This case houses the right drive wheel's gears and is also the arm the wheel swings on. Datum: x right of the robot's middle plane, then (y rearward, z up).

- Pivot: 4 mm steel pin at (−45, 19.1), x 100.8 to 150.8; 28° swing.
- Motor: 24.4 can, face at x 131.5, axis (−42, 37.6), pilot 6.4, two M2 holes 17 apart, square to the line to gear 1.
- Gears 1 to 3: 2 mm pins from x 132.15, at (−30.18, 39.68), (−18.18, 39.68), (−10.54, 25.40); tip radii 9.4, 9.4, 12.4; inner faces x 133.8, 137.2, 133.8.
- Axle (6, 32.5): gear radius 13.4; 686 bearing, x 128.3 to 133.3.
- Wheel: radius 32.5, x 110 to 130, dished outward.
- Cover: closes at x 145; a plain bore in it carries the axle's 4 mm end, x 142.5 to 146.4.
- Spring: 8.6 N rearward at (−54.9, 58.6), x 143.7, through a 3.6 mm roof slot.
- Stops: wheel up, a 1.6 mm rib under the roof meets the case over the axle; wheel dropped, the horn meets the slot's rear end at y −32.9.

Wheel load 14.5 N. Yearly: 1,000,000.

One moulding has to hold gear centres, bearing and pivot true to each other, so case and arm are one piece. Acetal runs on the steel pivot pin without a bush and takes greased gears well.

Everything draws along the shafts. The wall is 1.8 mm and follows a belt laid round the gears, about 1 mm clear of their tips. A 15.5 mm sleeve steadies the motor, and a web ties it to the pivot tube. The tube bears on the pin only near its inner end; the rest is relieved, and the cover guides the outer end.

The wheel overhangs the bearing by 10.8 mm, which puts about 26 N on it from the weight alone, so it sits in a 12.92 mm press seat. The boss round it reaches 3.2 mm into the wheel's dish. Gear pins press into blind holes of 1.96 mm.

A tapered horn, 2.6 mm thick to pass the slot, carries the spring in a 1.6 mm eye. Three columns inside take the cover's screws.

The part in CadQuery (millimetres):

```python
"""Right gear case, drawn as the left one and mirrored at the end: +x is the robot's left here, so the brief's x values come out negative."""

import math
import cadquery as cq


def polar(radius, angle, centre=(0, 0)):
    return centre[0] + radius * math.cos(math.radians(angle)), centre[1] + radius * math.sin(math.radians(angle))


def heading(a, b):
    return math.degrees(math.atan2(b[1] - a[1], b[0] - a[0]))


def between(a, to_a, b, to_b, side):
    """The point to_a from a and to_b from b, on the left (1) or right (-1) of the way from a to b."""
    span = math.dist(a, b)
    return polar(to_a, heading(a, b) + side * math.degrees(math.acos((to_a**2 + span**2 - to_b**2) / (2 * to_a * span))), a)


THIN = 1.8
DRAFT = 1
LEAST_DRAFT = 0.6
SMALL_PILOT = 1.75
SMALL_BOSS = 4.8
PINION = (0.5, 12, 0.3, 3.4)
FIRST_GEAR = (0.5, 36, -0.3, 3), (0.5, 12, 0.3, 3.6)
SECOND_GEAR = (0.5, 36, -0.3, 3), (0.6, 14, 0.3, 4.6)
THIRD_GEAR = (0.6, 40, -0.3, 4), (0.8, 13, 0.3, 6.8)
AXLE_GEAR = (0.8, 32, -0.3, 6)
GEAR_PIN = 2
END_PLAY = 0.2
PRESS = 0.04
WHEEL_MOTOR = (24.4, 30.8, 6.4, 17, 2)


def centres(a, b):
    return a[0] * (a[1] + b[1]) / 2


TRACK = 240
WHEEL_D = 65
WHEEL_WIDE = 20
WHEEL_X = (TRACK - WHEEL_WIDE) / 2
AXLE = (6, WHEEL_D / 2)  # 11 behind the centre of mass, so that the caster stays down
PIVOT = (-45, 19.1)
PIVOT_PIN = (4, 50)
DROP = 28
WHEEL_STAGES = [(PINION, FIRST_GEAR[0]), (FIRST_GEAR[1], SECOND_GEAR[0]), (SECOND_GEAR[1], THIRD_GEAR[0]), (THIRD_GEAR[1], AXLE_GEAR)]
WHEEL_SHAFTS = [(-42, 37.6)]
WHEEL_SHAFTS.append(polar(centres(*WHEEL_STAGES[0]), 10, WHEEL_SHAFTS[0]))
WHEEL_SHAFTS.append(polar(centres(*WHEEL_STAGES[1]), 0, WHEEL_SHAFTS[1]))
WHEEL_SHAFTS += [between(WHEEL_SHAFTS[2], centres(*WHEEL_STAGES[2]), AXLE, centres(*WHEEL_STAGES[3]), -1), AXLE]
CASE_X, CASE_RIM, CASE_BOSS_X = 131.5, 145, 126.8
WHEEL_PIN = (132.15, 14)  # where the gear pins start, and their length
WHEEL_GEAR_X = (133.6, 133.8, 137.2, 144.6, 134)  # inner face of the pinion and of each gear, but the outer face of the third, which is turned round
CASE_ROOM = [(*p, r) for p, r in zip([*WHEEL_SHAFTS, PIVOT], (13.2, 10.4, 10.4, 13.4, 14.6, 2.4))]
CASE_SCREWS = [(-29, 22), (-5.5, 45), (-51, 36)]
HORN, HORN_WIDE, HORN_T = polar(40.7, 90 + DROP / 2, PIVOT), 4.4, 2.6
HORN_ROOT, HORN_FILLET, HORN_REACH = polar(25, 90 + DROP / 2, PIVOT), 4, PIVOT[0] - HORN[0] + HORN_WIDE / 2
WELL = (106.2, 150.4, -60.2, 44)  # outside of the wheel well that the case swings in: x, then y
ROOF = 55.2


def discs(points, d, start, end, draft=0):
    """Round prisms from x = start to x = end, narrowing by draft as they go."""
    return cq.Workplane("YZ", origin=(start, 0, 0)).pushPoints(points).circle(d / 2).extrude(end - start, taper=draft)


def disc(d, at, start, end, draft=0):
    return discs([at], d, start, end, draft)


def hull(circles, grow, start, end, draft=0):
    """A prism in the outline of a belt laid round circles (y, z, radius)."""
    circles, chain = [(x, y, r + grow) for x, y, r in circles], []
    for step in range(360):
        u, v = polar(1, step + 0.5)
        far = max(circles, key=lambda c: c[0] * u + c[1] * v + c[2])
        if far not in chain[-1:]:
            chain.append(far)
    chain = chain[:-1] if chain[0] == chain[-1] else chain
    runs = list(zip(chain, chain[1:] + chain[:1]))
    normals = [heading(a, b) - math.degrees(math.acos((a[2] - b[2]) / math.dist(a[:2], b[:2]))) for a, b in runs]
    belt = cq.Workplane("YZ", origin=(start, 0, 0)).moveTo(*polar(chain[0][2], normals[-1], chain[0]))
    for k, (a, b) in enumerate(runs):
        sweep = (normals[k] - normals[k - 1]) % 360
        belt = belt.threePointArc(polar(a[2], normals[k - 1] + sweep / 2, a), polar(a[2], normals[k], a))
        belt = belt.lineTo(*polar(b[2], normals[k], b))
    return belt.close().extrude(end - start, taper=draft)


def screw_boss(root, top, d, pilot):
    """Screw boss, d across at the top, with a drafted pilot hole and its lead-in."""
    lean = (top - root) * math.tan(math.radians(LEAST_DRAFT))
    mouth = pilot / 2 + 0.05
    profile = [(root, d / 2 + lean), (top, d / 2), (top, mouth + 0.3), (top - 0.3, mouth), (root, mouth - lean)]
    return cq.Workplane("XY").polyline(profile).close().revolve(360, (0, 0, 0), (1, 0, 0))


def motor_screws(at, motor, toward):
    """A motor's two face screws lie across the line to the gear that it drives."""
    return [polar(motor[3] / 2, heading(at, toward) + side * 90, at) for side in (1, -1)]


# Inner face of each gear on a pin
WHEEL_GEAR_FACES = [WHEEL_GEAR_X[1], WHEEL_GEAR_X[2], WHEEL_GEAR_X[3] - THIRD_GEAR[0][3] - THIRD_GEAR[1][3]]
COLUMN_TOP = CASE_RIM - 2


def make_horn():
    """The horn on the case's wall, with a fillet behind it."""
    end = CASE_RIM - HORN_T
    root = (*HORN_ROOT, HORN_ROOT[0] - PIVOT[0] + HORN_REACH)
    corner = (CASE_RIM - HORN_T / 2, HORN_ROOT[0], ROOF - 3)
    return (
        hull(CASE_ROOM, THIN - 0.05, CASE_RIM, end)
        .union(hull([(*HORN, HORN_WIDE / 2), root], 0, CASE_RIM, end))
        .edges("|X")
        .edges(cq.selectors.NearestToPointSelector(corner))
        .fillet(HORN_FILLET)
    )


def make_left_gear_case():
    """The gearbox is also the wheel's swing arm."""
    floor, motor = CASE_X + THIN, WHEEL_SHAFTS[0]
    case = (
        hull(CASE_ROOM, THIN, CASE_RIM, CASE_X, LEAST_DRAFT)
        .union(make_horn())
        .cut(hull(CASE_ROOM, 0, CASE_RIM, floor, LEAST_DRAFT))
        .cut(disc(1.6, HORN, CASE_RIM, CASE_X))  # eye for the spring's hook
    )

    # Motor sleeve and pivot tube
    case = case.union(disc(WHEEL_MOTOR[0] + 3.9, motor, CASE_X, WHEEL_X + 6, LEAST_DRAFT))
    for end in (CASE_RIM, WELL[0] + THIN + 0.3):
        case = case.union(disc(7.9, PIVOT, floor, end, LEAST_DRAFT))
    case = (
        case.union(hull([(*motor, 1.3), (*PIVOT, 1.3)], 0, CASE_X, WHEEL_X + 6, LEAST_DRAFT))
        .cut(disc(WHEEL_MOTOR[0] + 0.7, motor, WHEEL_X + 6, CASE_X, LEAST_DRAFT))
        .cut(disc(PIVOT_PIN[0] + 0.2, PIVOT, WELL[0], CASE_RIM))
        .cut(disc(PIVOT_PIN[0] + 0.9, PIVOT, CASE_RIM, WELL[0] + 7, LEAST_DRAFT))  # it bears at this end, and in the cover
    )

    # Pilot bore and countersunk screw holes for the motor
    screws, thread = motor_screws(motor, WHEEL_MOTOR, WHEEL_SHAFTS[1]), WHEEL_MOTOR[4]
    case = (
        case.cut(disc(WHEEL_MOTOR[2] + 0.1, motor, CASE_X, floor))
        .cut(discs(screws, thread + 0.2, CASE_X, floor))
        .cut(discs(screws, 2.24 * thread, floor, floor - (0.62 * thread - 0.1), 45))
    )

    # Seat of a 686 bearing, 13 x 5; the boss reaches into the wheel's dish
    case = (
        case.union(disc(16.8, AXLE, CASE_X, CASE_BOSS_X, DRAFT))
        .cut(disc(13 - 2 * PRESS, AXLE, floor, floor - 5))
        .cut(disc(13.6, AXLE, floor, floor - 0.3, 45))
        .cut(disc(11, AXLE, floor, CASE_BOSS_X))
    )

    # A thrust boss up to each gear's face, and a blind hole for the pin
    for point, gear_face in zip(WHEEL_SHAFTS[1:4], WHEEL_GEAR_FACES):
        face = gear_face - END_PLAY
        case = case.union(disc(3.9, point, floor, face, DRAFT))
        case = case.cut(disc(GEAR_PIN - PRESS, point, WHEEL_PIN[0] - 0.05, face))

    boss = screw_boss(floor, COLUMN_TOP, SMALL_BOSS, SMALL_PILOT)
    for y, z in CASE_SCREWS:
        case = case.union(boss.translate((0, y, z)))
    return case


result = make_left_gear_case().mirror("YZ")
```
